Below the turning tool flange of a painting robot hang a rotary union, a manifold and a spray gun. This part carries them all and turns with them. Datum: the tool's axis, x toward the flange's dowel.

- Flange above: 63 mm across, the diameter to centre on; four M6 threads on a 50 mm circle at 45°; a 6 mm dowel at (25, 0) that stands out 7.5 mm; a central recess 31.5 mm wide and 6 mm deep.
- Union: 34 mm across and 34 mm high, its foot flush with the holder's lower end. It is drawn out downward.
- A sleeve stands still above the union. It is 32 mm across up to 68 mm above the union's foot, then narrows to 24 mm and ends at 82 mm.
- Manifold below: 62 × 38 mm, M5 screws at (24, 9) and (−24, −9).
- A paint leak above the union must run out where it is seen.
- 120 a year.

The standing sleeve sets the length. It ends 82 mm above the union's foot, and the flange's recess takes 6 mm of that, so at least 76 mm is needed; the holder has 78. A 34.1 mm bore runs right through. It fits the union, lets it out downward, and leaves 1 mm round the still sleeve.

The holder is milled from 6061. A 63.02 mm seat, 3 mm deep, centres it on the flange, and is cut in one holding with the bore, so the union runs true.

The M6 screws go in from below, in counterbores 38 mm deep, which leaves 40 mm to clamp and allows M6 × 50 screws. The shape follows its neighbours: 72 mm round at the flange, a block of 76 × 58 mm, and a neck of 62 × 52 mm over the manifold. A 4 mm weep hole starts level with the union's top, so a leak drains before it can rise.

CAD program (CadQuery, mm):

```python
"""Gun holder. Z points up, with z = 0 on the flange's lower face; the union's foot is at z = -78."""

from math import radians, tan
import cadquery as cq

SLIDING = 0.02
SWIVEL = (34, 34)
WEEP = 4
FLANGE_D = 63
FLANGE_DOWEL = (25, 0)
HOLDER_D, HOLDER_ROUND, HOLDER_BLOCK, HOLDER_NECK, HOLDER_LENGTH, HOLDER_RIM = 72, 22, (76, 58, 42), (62, 52), 78, 3
MANIFOLD_BOLTS = [(24, 9), (-24, -9)]
PITCH = {5: 0.8}
CLEAR = {6: 6.6}
SINK = {6: 11}
LEAD_IN = 0.8


def blind_hole(d, depth, core_d, end):
    """A blind hole's cutter, mouth at the origin; it runs on past its thread or reamed length, and ends in the drill's point."""
    r, core = d / 2, core_d / 2
    return (
        cq.Workplane("XZ")
        .polyline([(0, 0), (r, 0), (r, -depth), (core, -depth), (core, -end), (0, -end - core * tan(radians(20)))])
        .close()
        .revolve(360, (0, 0, 0), (0, 1, 0))
    )


BLOCK_END, BLOCK_SHIFT = HOLDER_ROUND + HOLDER_BLOCK[2], 5

holder_block = (
    cq.Workplane("XY", origin=(BLOCK_SHIFT, 0, -BLOCK_END))
    .rect(HOLDER_BLOCK[0], HOLDER_BLOCK[1])
    .extrude(HOLDER_BLOCK[2])
    .edges("|Z")
    .fillet(5)
)
holder_neck = (
    cq.Workplane("XY", origin=(0, 0, -HOLDER_LENGTH))
    .rect(*HOLDER_NECK)
    .extrude(HOLDER_LENGTH - BLOCK_END)
    .edges("|Z")
    .fillet(5)
)
holder = (
    cq.Workplane("XY", origin=(0, 0, -HOLDER_ROUND))
    .circle(HOLDER_D / 2)
    .extrude(HOLDER_ROUND + HOLDER_RIM)
    .union(holder_block)
    .union(holder_neck)
)

# flange and union seats, each with a lead-in
flange_r = (FLANGE_D + SLIDING) / 2  # ISO 9409-1: centred on the flange's 63 h8
union_r = (SWIVEL[0] + 0.1) / 2
seats = (
    cq.Workplane("XZ")
    .polyline([
        (0, HOLDER_RIM),
        (flange_r + LEAD_IN, HOLDER_RIM),
        (flange_r, HOLDER_RIM - LEAD_IN),
        (flange_r, 0),
        (union_r + LEAD_IN, 0),
        (union_r, -LEAD_IN),
        (union_r, -HOLDER_LENGTH),
        (0, -HOLDER_LENGTH),
    ])
    .close()
    .revolve(360, (0, 0, 0), (0, 1, 0))
)
holder = holder.cut(seats)

# flange screws, counterbored from below
foot = cq.Workplane("XY", origin=(0, 0, -HOLDER_LENGTH))
screws = foot.polarArray(25, 45, 360, 4).circle(CLEAR[6] / 2).extrude(HOLDER_LENGTH + 1)
heads = foot.polarArray(25, 45, 360, 4).circle(SINK[6] / 2).extrude(HOLDER_LENGTH - 40)
holder = holder.cut(screws).cut(heads)

# dowel
holder = holder.cut(blind_hole(6, 8, 5.8, 9.5).translate((*FLANGE_DOWEL, 0)))

# manifold screws
tapped = blind_hole(5, 11, 4.2, 11 + 3 * PITCH[5]).rotate((0, 0, 0), (1, 0, 0), 180)
for x, y in MANIFOLD_BOLTS:
    holder = holder.cut(tapped.translate((x, y, -HOLDER_LENGTH)))

# weep hole
weep_hole = (
    cq.Workplane("XZ", origin=(0, HOLDER_BLOCK[1] / 2, SWIVEL[1] + WEEP / 2 - HOLDER_LENGTH))
    .circle(WEEP / 2)
    .extrude((HOLDER_BLOCK[1] - SWIVEL[0]) / 2 + 1)
)
holder = holder.cut(weep_hole)

result = holder
```
